Two thin shutters slide level, one above the other, over a tray that falls 1.5° to the front. This part guides their left edges. Distances x run left from the centre line; y runs forward and z up from the tray floor at the middle fixing.

- Fixings: three M3 screws from above at x = 202.5, 78 mm apart along the slope.
- Shutters: 1.5 mm thick, edges at x = 198.25, undersides at z = 6.85 and 9.85. Raised curbs, on the tray and on the lower shutter, carry them.
- The lower one always covers y = −132 to 140. The upper one runs from y = −74 to 198 at the front to y = −190 to 82 at the rear.
- The tray's rim stands at x = 208.5, with a 2 mm bend radius at its foot.
- A moving cover passes above at z = 20.3.
- Only friction and light side thrust act, among water, oil and abrasive paste.
- Yearly need: 30.

Level plates over a sloping floor mean that the groove cannot run parallel to the part's base. I take a plain acetal bar, 12 × 16 × 180 mm, and mill the groove across it at 1.5°. Acetal slides on metal without oil and does not swell much in water.

One groove, 5 mm high and 4 mm deep, takes both shutters. Their stack is 4.5 mm high, which leaves 0.25 mm above and below, and 0.25 mm at the edge. At 180 mm long, the track holds at least 164 mm of the upper shutter at either end of its travel.

The outer face ends at x = 206.5, where the tray's bend begins, so the base sits flat. The rear top corner stays about 2 mm under the moving cover.

The three screw holes are countersunk to keep the heads out of the cover's way. They lie 8 mm from the inner face, clear of the groove.

The part in CadQuery (millimetres):

```python
"""Left shutter track.

The origin is the middle of the inner lower edge, 194.5 mm left of the centre line.
Here x runs to the right, y forward down the slope, and z square to the tray floor.
"""

import cadquery as cq

CLEAR = {2.5: 2.9, 3: 3.4, 4: 4.5, 5: 5.5, 6: 6.6, 8: 9}
SUNK_HEAD = {3: (6.72, 2), 4: (8.96, 2.5), 5: (11.2, 3)}  # ISO 10642: head, key
POST_Y = (100, 500)
XY_TRAVEL = 170
TABLE_Y = 381
DRIP_Z = 277
DRIP_T = 2
DRIP_FALL = 1.5
SHUTTER_T = 1.5
WAIST = 37
WAIST_ROOM = 2
TRACK_X, TRACK_W, TRACK_H, TRACK_L, GROOVE_W, GROOVE_DEPTH = 194.5, 12, 16, 180, 5, 4
CURB_T = (3.5, 1.5, 2)

WINDOW_Y0 = TABLE_Y - XY_TRAVEL - WAIST - WAIST_ROOM
FALL = (
    cq.Location((0, WINDOW_Y0, DRIP_Z))
    * cq.Location((0, 0, 0), (1, 0, 0), -DRIP_FALL)
    * cq.Location((0, -WINDOW_Y0, -DRIP_Z))
)  # tray and track are drawn level, and this tips them to their slope
RUNNER_Y = sum(POST_Y) / 2
SHUTTER_Z = [DRIP_Z + DRIP_T + sum(CURB_T[:k + 1]) + k * SHUTTER_T for k in range(2)]  # each rides on the curb under it
TRACK = FALL * cq.Location((-TRACK_X, RUNNER_Y, DRIP_Z + DRIP_T))
GROOVE = TRACK.inverse * cq.Location((-TRACK_X, RUNNER_Y, (sum(SHUTTER_Z) + SHUTTER_T) / 2))  # level, in the sloping track
TRACK_HOLES = [(-8, y) for y in (-78, 0, 78)]


def make_shutter_track():
    groove = cq.Workplane("XY").box(2 * GROOVE_DEPTH, 2 * TRACK_L, GROOVE_W).val().moved(GROOVE)
    return (
        cq.Workplane("XY", origin=(-TRACK_W, 0, 0))
        .box(TRACK_W, TRACK_L, TRACK_H, centered=(False, True, False))
        .cut(cq.Workplane(obj=groove))
        .faces(">Z")
        .workplane(origin=(0, 0, TRACK_H))
        .pushPoints(TRACK_HOLES)
        .cskHole(CLEAR[3], SUNK_HEAD[3][0], 90)
    )


result = make_shutter_track()
```
